- Job: covers the rear right quarter of a tracked machine's deck, 3,500 long and 1,450 wide, and carries a cab and an oil tank.
- Datum: the deck's centre; sizes run rearward, then to the right.
- Under it: 80 wide tube beams across the deck, centred at 270, 900, 1,550, 2,200, 2,850 and 3,460; one 160 wide at 520; an 80 wide rail along the outer edge.
- The square foot of a pedestal, 1,440 across with R40 corners, lies on the same beams, centred on the datum.
- Cab: M12 bolts at 1,955 and 3,235, each at 640 and 1,300. With its driver it weighs 500 kg.
- Tank: M12 bolts at 670 and 1,755, each at 997.5 and 1,337.5.
- Cab cables rise at 1,975 / 870 and need 90 x 90.
- Outdoors, wet, walked on. 12 a year.

The widest gap between beams is 650 - 80 = 570 mm, and a cab mount can stand in mid-gap with a quarter of 500 kg, about 1.25 kN. Welded down along both beams, a 300 mm strip of 6 mm plate sags about 1 mm there. At 4 mm it would sag more than three times as much, so I take 6 mm.

S355 matches the beams it is welded to. The plate stays flat, and a laser cuts outline, holes and window in one go with no tooling.

One corner is cut away by 720 x 720 with an R38 inner corner. The pedestal's foot can then lie straight on the beams, and its load does not pass through thin plate. The eight bolt holes are 13.5 mm, which gives the M12 bolts room for the errors of a welded deck. The cable window has R20 corners, so that an edge strip can follow them.

The deck is walked on in the wet, and on smooth painted steel nothing would keep a boot from slipping. So the top gets a last coat of paint with 0.5 to 1 mm grit, put on after welding, as weld heat would burn it. The places where the cab mounts, the tank's feet and the edge strip sit are masked for this coat only: they keep the plain paint under it against rust, and the parts bear flat.

The part in build123d (millimetres):

```python
"""Rear cab deck plate."""

import math
from functools import cache
from typing import NamedTuple
from build123d import *

CLEARANCE = {3: 3.4, 4: 4.5, 5: 5.5, 6: 6.6, 8: 9, 10: 11, 12: 13.5, 16: 17.5, 20: 22, 24: 26}  # ISO 273
DECK_L, DECK_W, DECK_TOP, DECK_T = 7000, 2900, 900, 6
NUT_PLATE_T = 12
PEDESTAL_FOOT = 1440
CAB_AT = {"rear": (-2595, -970, 180), "front": (2750, 970, 0)}  # x, y, heading
CAB_FLOOR_T = 8
CAB_MOUNT_T = 16
CAB_CABLE = (-620, -100)
CABINET_X = (1880, 3496)
CABINET_FACE = -1400
CABINET_BACK = -800
PLINTH_H = 75
DOOR_DEPTH = 20
CABINET_FLOOR_T = 3
CABINET_MID = sum(CABINET_X) / 2
CABINET_FRONT = CABINET_FACE + DOOR_DEPTH
TRUNK_WINDOW, MAINS_WINDOW, SIGNAL_WINDOW = ((2440, 2660), (-1180, -880)), ((3100, 3400), (-1060, -870)), ((1990, 2130), (-1060, -900))
CABINET_WINDOWS = {"Trunk": TRUNK_WINDOW, "Mains": MAINS_WINDOW, "Signal": SIGNAL_WINDOW}
GENERATOR_X = (-3450, -1750)
GENERATOR_Y = (330, 1400)
TANK_X = (-1800, -625)
TANK_Y = (-1400, -935)
TANK_T = 5
SKID_X = (1000, 1750)
HOSE_WINDOW = ((1110, 1470), (-140, 140))
COOLER_X = (1990, 2090)
COOLER_HALF = 230
RESISTOR_X = (990, 1580)
RESISTOR_Y = (-1300, -1130)
LEAD_WINDOW = ((-45, 45),) * 2
UP = (0, 0, 1)
ADD = Mode.ADD
CUT = Mode.SUBTRACT
HERE, HALF_TURN = Location(), Rot(0, 0, 180)
SIDES = (-1, 1)


def spot(frame, *point):
    return tuple((frame * Pos(*point)).position)


def heading(frame, way):
    return tuple((frame * Pos(*way)).position - frame.position)


def corners(x, y):
    return [(sx * x, sy * y) for sx in SIDES for sy in SIDES]


def both(half):
    return -half, half


def pane(xs, ys, radius=0):
    with BuildSketch() as sketch:
        with Locations((sum(xs) / 2, sum(ys) / 2)):
            Rectangle(abs(xs[1] - xs[0]), abs(ys[1] - ys[0]))
        if radius:
            fillet(sketch.vertices(), radius)
    return sketch.sketch


def discs(d, *centres):
    with BuildSketch() as sketch:
        with Locations(*(centres or [(0, 0)])):
            Circle(d / 2)
    return sketch.sketch


def upright(sketch, z0, z1, mode=ADD, at=HERE):
    """Extrudes a sketch in (x, y) from z0 to z1."""
    extrude(at * Pos(0, 0, min(z0, z1)) * sketch, abs(z1 - z0), dir=heading(at, UP), mode=mode)


def block(xs, ys, zs, radius=0, mode=ADD):
    upright(pane(xs, ys, radius), *zs, mode)


class Bolts(NamedTuple):
    """A set of like screws. Each seat lies under a head, z toward the head; grip: what they pass through; sink: their counterbore."""
    d: int
    length: int
    grip: float
    seats: list
    sink: float = 0
    head: str = "Screw"

    def at(self, *frames):
        return self._replace(seats=[frame * seat for frame in frames for seat in self.seats])

    def within(self, frame):
        return self.at(frame.inverse())


def seats(frame, points):
    return [frame * Pos(*point) for point in points]


def deck_bolts(grip, points):
    """They go through the deck into nut plates."""
    return Bolts(12, 5 * math.ceil((grip + DECK_T + NUT_PLATE_T) / 5), grip, seats(Pos(0, 0, grip), points), head="Bolt")


DECK = Pos(0, 0, DECK_TOP)
CABS = {name: DECK * Pos(x, y, CAB_MOUNT_T) * Rot(0, 0, turn) for name, (x, y, turn) in CAB_AT.items()}
CAB_BOLTS = deck_bolts(CAB_FLOOR_T + CAB_MOUNT_T, corners(640, 330)).at(Pos(0, 0, -CAB_MOUNT_T))
PLINTH_RAILS = [DECK * Pos(CABINET_MID, CABINET_FRONT, 0), DECK * Pos(CABINET_MID, CABINET_BACK, 0) * HALF_TURN]
PLINTH_BOLTS = deck_bolts(PLINTH_H + CABINET_FLOOR_T, [(x, 38) for x in both(700)])
SKID_RAILS = [DECK * Pos(SKID_X[0], 0, 0), DECK * Pos(SKID_X[1], 0, 0) * HALF_TURN]
TANK_ENDS = [DECK * Pos(TANK_X[0], sum(TANK_Y) / 2, 0), DECK * Pos(TANK_X[1], sum(TANK_Y) / 2, 0) * HALF_TURN]
GENERATOR_BOLTS = deck_bolts(10, [(x, GENERATOR_Y[0] - 30) for x in (-3300, -1900)] + [(GENERATOR_X[1] + 30, y) for y in (800, 1300)])
TANK_BOLTS = deck_bolts(TANK_T, [(45, y) for y in both(170)])
SKID_BOLTS = deck_bolts(6, [(32, y) for y in (-950, -350, 350, 950)])
RESISTOR_BOLTS = deck_bolts(4, [(x, RESISTOR_Y[1] + 25) for x in (RESISTOR_X[0] + 120, RESISTOR_X[1] - 120)])
COOLER_BOLTS = deck_bolts(6, [(x, y) for x in (COOLER_X[0] - 20, COOLER_X[1] + 20) for y in both(COOLER_HALF + 30)])
DECK_HOLES = [spot(DECK * at, 0, 0, 0)[:2] for bolts in (CAB_BOLTS.at(*CABS.values()), PLINTH_BOLTS.at(*PLINTH_RAILS), GENERATOR_BOLTS, TANK_BOLTS.at(*TANK_ENDS),
                                                         SKID_BOLTS.at(*SKID_RAILS), COOLER_BOLTS, RESISTOR_BOLTS) for at in bolts.seats]
CAB_DROPS = {name: spot(cab, *CAB_CABLE, 0)[:2] for name, cab in CABS.items()}
GENERATOR_DROP, PUMP_DROPS = (-1420, 250), [(1830, y) for y in both(740)]
DECK_WINDOWS = [("Hose", HOSE_WINDOW), *CABINET_WINDOWS.items(),
                *[("Lead", [(at + low, at + high) for at, (low, high) in zip(drop, LEAD_WINDOW)]) for drop in (*CAB_DROPS.values(), GENERATOR_DROP, *PUMP_DROPS)]]


def deck_plate(sx, sy):
    """A quarter of the deck, with the holes for what stands on it."""
    with BuildPart() as part:
        block((0, sx * DECK_L / 2), (0, sy * DECK_W / 2), (-DECK_T, 0))
        upright(discs(CLEARANCE[12], *[(x, y) for x, y in DECK_HOLES if x * sx > 0 and y * sy > 0]), -DECK_T, 0, CUT)
        block(both(PEDESTAL_FOOT / 2), both(PEDESTAL_FOOT / 2), (-DECK_T, 0), 38, CUT)
        for _, (xs, ys) in DECK_WINDOWS:
            block(xs, ys, (-DECK_T, 0), 20, CUT)
    return part.part


@cache
def make_rear_cab_deck_plate():
    # After welding, the top is painted with a last coat that holds 0.5 to 1 mm grit, except under cab mounts, tank feet and edge strip
    return deck_plate(-1, -1)


result = make_rear_cab_deck_plate()
```
